Two joints of a robot arm each need an input gear between servo motor and reducer, so 600 a year.

All heights are from the motor's flange face. The shaft is 35 mm in diameter and ends at 79 mm, with an M8 thread in its end and a 10 x 8 mm key from 12 to 52 mm. A lip seal of 65 mm bore, from 6 to 16 mm, must run on your part; grease lies beyond it. The reducer's passage is 56 mm wide from 38 to 104 mm, then 39 mm.

Three spur gears of 54 teeth, module 1.5, stand 54 mm from the axis, from 140 to 156 mm. Peak torque is 96 N m, at up to 3,500 rpm and in both directions. Leave the motor's own collar free, up to 4 mm.

At 54 mm from gears with 54 teeth, module 1.5 leaves room for 18 teeth. At peak each of the three meshes carries 96 / 0.0135 / 3 = 2.4 kN, so the part is 16MnCr5, hobbed and case-hardened. The hard skin also serves the seal. The teeth run from 138 to 158 mm, 2 mm past the gears at each end.

The hub starts at 5 mm. It is 65 mm thick under the seal, then 52 mm up to 100 mm, inside the 56 mm passage. A neck of 22.5 mm follows. It lies below the tooth roots, so the hob runs out freely. With its 9 mm hole it sees 44 MPa in torsion.

The bore stops on the shaft's end at 79 mm, and a long M8 screw through the neck draws it tight. The 9 mm hole would let grease round the seal by way of the bore and keyway, so a bonded washer goes under the screw's head. A 43 mm groove from 55 to 61 mm lets the keyway tool run out.

The model, in CadQuery:

```python
"""Arm pinion."""

import math
import cadquery as cq


def polar(radius, angle):
    return (radius * math.cos(math.radians(angle)), radius * math.sin(math.radians(angle)))


LEAD_IN = 0.5
BACKLASH = 0.1
ARM_PINION = (5, [(65, 26), (52, 100), (22.5, 138), (30, 158)], [(35, 55), (43, 61), (35, 79), (9, 158)])


def tooth_gaps(module, teeth, start, end):
    """What the hob takes from a blank: 20 degree involutes, a tooth on +X."""
    pitch_r, pressure = module * teeth / 2, math.radians(20)
    base_r, root_r, out_r = pitch_r * math.cos(pressure), pitch_r - 1.25 * module, pitch_r + 1.1 * module

    def half_gap(r):
        roll = math.acos(min(base_r / r, 1))
        return math.degrees(math.pi / 2 / teeth + BACKLASH / 2 / pitch_r - math.tan(pressure) + pressure + math.tan(roll) - roll)

    low = max(base_r, root_r)
    radii = [low + (out_r - low) * k / 4 for k in range(5)]
    left = [polar(r, half_gap(r)) for r in radii]
    right = [polar(r, -half_gap(r)) for r in radii]
    gap = (
        cq.Workplane("XY", origin=(0, 0, start))
        .moveTo(*polar(root_r, half_gap(low)))
        .lineTo(*left[0])
        .spline(left[1:], includeCurrent=True)
        .lineTo(out_r + module, 0)
        .lineTo(*right[-1])
        .spline(right[-2::-1], includeCurrent=True)
        .lineTo(*polar(root_r, -half_gap(low)))
        .close()
        .extrude(end - start)
    )
    return [gap.rotate((0, 0, 0), (0, 0, 1), (k + 0.5) * 360 / teeth) for k in range(teeth)]


def stepped(start, steps, inside=False, lead=LEAD_IN):
    """The (radius, z) line of the steps (diameter, end), with a lead-in on every edge that stands out, but for screw holes."""
    way, points = -1 if inside else 1, []
    for k, (d, end) in enumerate(steps):
        r = d / 2
        for z, along, other in ((start, 1, k - 1), (end, -1, k + 1)):
            drop = way * (r - steps[other][0] / 2) if 0 <= other < len(steps) else math.inf
            points += [(r - way * lead, z), (r, z + along * lead)][::along] if d > 14 * inside and drop > 2 * lead else [(r, z)]
        start = end
    return points


def turned(start, outside, inside):
    """A round piece about Z, from its half section."""
    bore = stepped(start, inside, inside=True)
    return (
        cq.Workplane("XZ")
        .polyline(stepped(start, outside) + bore[::-1])
        .close()
        .revolve(360, (0, 0, 0), (0, 1, 0))
    )


steps = ARM_PINION
module = 1.5
teeth = 18
shaft = 35
wide, high = 10, 8
keyway_floor = shaft / 2 + high * 0.375 + 0.3

(_, start), (_, end) = steps[1][-2:]
gear = turned(*steps)
for gap in tooth_gaps(module, teeth, start, end):
    gear = gear.cut(gap)

# DIN 6885
keyway = cq.Workplane("XY", origin=(0, 0, steps[0])).box(
    keyway_floor, wide, steps[2][0][1] - steps[0], centered=(False, True, False)
)

result = gear.cut(keyway)
```
